When a jigsaw blade is locked in its holder, its flat shank could still rattle sideways. This spring presses it onto the floor of its slot.

Datum: a ledge on the holder for height, the rear face of the holder's tongue for fore and aft, and the slot's floor for depth to the left.

- Fixing: one 3 mm rivet, fore and aft, 4.5 above the ledge and 0.7 left of the floor. The tongue reaches from 3.8 right of the floor to 4.0 left. The ledge is 1.5 deep and can stop the part from turning.
- Shank: 1.4 thick, from 5.2 ahead of the tongue's rear face to 1.1 behind it. It slides up from a mouth, walled left and right, whose top is 15.5 below the ledge. Above the mouth the shank lies open to the left, at full width up to 7.6 below the ledge.
- The holder's left side is 5.2 from the floor; free space ends at 9.
- The blade is pushed in by hand, with nothing to lift the spring first.
- The holder shakes at 890 m/s².
- One per saw, 100,000 a year.

The spring has to start behind the tongue, turn the corner and reach the shank from the left. One strip of 0.6 mm spring steel does that, blanked and bent. The inside radii are 2.4 mm, four thicknesses, so the strip does not crack in bending.

The tab lies flat behind the tongue, with a 3.1 mm hole for the rivet. Its straight lower edge stands on the ledge, so the blade's side force cannot turn it.

From the side plate an arm slopes in at 35 degrees and narrows from 10.4 to 5.4 mm, so that bending is shared along it. A relief at the corner frees the arm from the tab.

The rounded nose stands 1.2 mm above the slot's floor, so a 1.4 mm shank lifts it by 0.2. The force is to be measured, and the preset corrected if the shank rattles. Below the nose a 3.4 mm tail slopes outward and lets the rising shank push the spring aside.

The model, in CadQuery:

```python
"""Clamp leaf. X runs to the rear, Y up and Z to the left.
The tongue's rear face is at X = 32.4, the ledge at Y = 38.5 and the slot's floor at Z = -0.7."""

import math
import cadquery as cq

FAR = 40  # beyond the leaf's left side
ROD_X = 28.5
ROD_T = 3
RIVET_Z = 43
RIVET_HOLE = 3.1
BLADE_T = 1.4
CLAMP_W = 9
TONGUE = (2.4, 3.3)
LEAF_T, LEAF_R, LEAF_SLOPE, LEAF_TAIL, LEAF_NOSE = 0.6, 2.4, 35, 3.4, (28, BLADE_T / 2 - 0.2)
LEAF_X, LEAF_Z = (23, 28, 33.4), (37.5, 38.5, 47.5)  # its front at root and nose, and its back; the relief under its foot, and its top


def polar(centre, radius, degrees):
    """The point at a distance and an angle from the centre."""
    angle = math.radians(degrees)
    return centre[0] + radius * math.cos(angle), centre[1] + radius * math.sin(angle)


def leaf_arm():
    """The radius of the leaf's bends in mid-thickness, and the length of its sloping arm."""
    r, slope = LEAF_R + LEAF_T / 2, math.radians(LEAF_SLOPE)
    return r, (TONGUE[1] + LEAF_R - LEAF_NOSE[1] - 2 * r * (1 - math.cos(slope))) / math.sin(slope)


(root, front, back), (relief, foot, top), (r, arm) = LEAF_X, LEAF_Z, leaf_arm()
bend = ROD_X + ROD_T / 2 + TONGUE[0] - LEAF_R
outer = LEAF_R + LEAF_T

# centres of the bends at nose and knee, and the ends of the slope between them
nose = (LEAF_NOSE[0], LEAF_NOSE[1] + outer)
slope_start = polar(nose, r, LEAF_SLOPE - 90)
slope_end = polar(slope_start, arm, LEAF_SLOPE)
knee = polar(slope_end, r, LEAF_SLOPE - 90)

leaf = (
    cq.Workplane("YZ")
    .moveTo(*polar(nose, outer, -90 - LEAF_SLOPE))
    .threePointArc(polar(nose, outer, -90), polar(nose, outer, -90 + LEAF_SLOPE))
    .lineTo(*polar(knee, LEAF_R, 90 + LEAF_SLOPE))
    .threePointArc(polar(knee, LEAF_R, 90 + LEAF_SLOPE / 2), polar(knee, LEAF_R, 90))
    .lineTo(top, knee[1] + LEAF_R)
    .lineTo(top, knee[1] + outer)
    .lineTo(*polar(knee, outer, 90))
    .threePointArc(polar(knee, outer, 90 + LEAF_SLOPE / 2), polar(knee, outer, 90 + LEAF_SLOPE))
    .lineTo(*polar(nose, LEAF_R, -90 + LEAF_SLOPE))
    .threePointArc(polar(nose, LEAF_R, -90), polar(nose, LEAF_R, -90 - LEAF_SLOPE))
    .lineTo(*polar(polar(nose, LEAF_R, -90 - LEAF_SLOPE), LEAF_TAIL, 180 - LEAF_SLOPE))
    .lineTo(*polar(polar(nose, outer, -90 - LEAF_SLOPE), LEAF_TAIL, 180 - LEAF_SLOPE))
    .close()
    .extrude(back)
)

outline = (
    cq.Workplane("XY")
    .polyline([
        (front, 20), (back, 20), (back, relief), (bend, relief),
        (bend, top), (root, top), (root, slope_end[0]), (front, slope_start[0]),
    ])
    .close()
    .extrude(FAR)
)
leaf = leaf.intersect(outline)

corner = (bend, TONGUE[1])
clamp = (
    cq.Workplane("XZ", origin=(0, top, 0))
    .moveTo(bend, TONGUE[1] + outer)
    .threePointArc(polar(corner, outer, 45), (bend + outer, TONGUE[1]))
    .lineTo(bend + outer, -CLAMP_W / 2)
    .lineTo(bend + LEAF_R, -CLAMP_W / 2)
    .lineTo(bend + LEAF_R, TONGUE[1])
    .threePointArc(polar(corner, LEAF_R, 45), (bend, TONGUE[1] + LEAF_R))
    .close()
    .extrude(top - foot)
)
rivet_hole = (
    cq.Workplane("YZ", origin=(bend, RIVET_Z, 0))
    .circle(RIVET_HOLE / 2)
    .extrude(back - bend)
)

result = leaf.union(clamp).cut(rivet_hole)
```
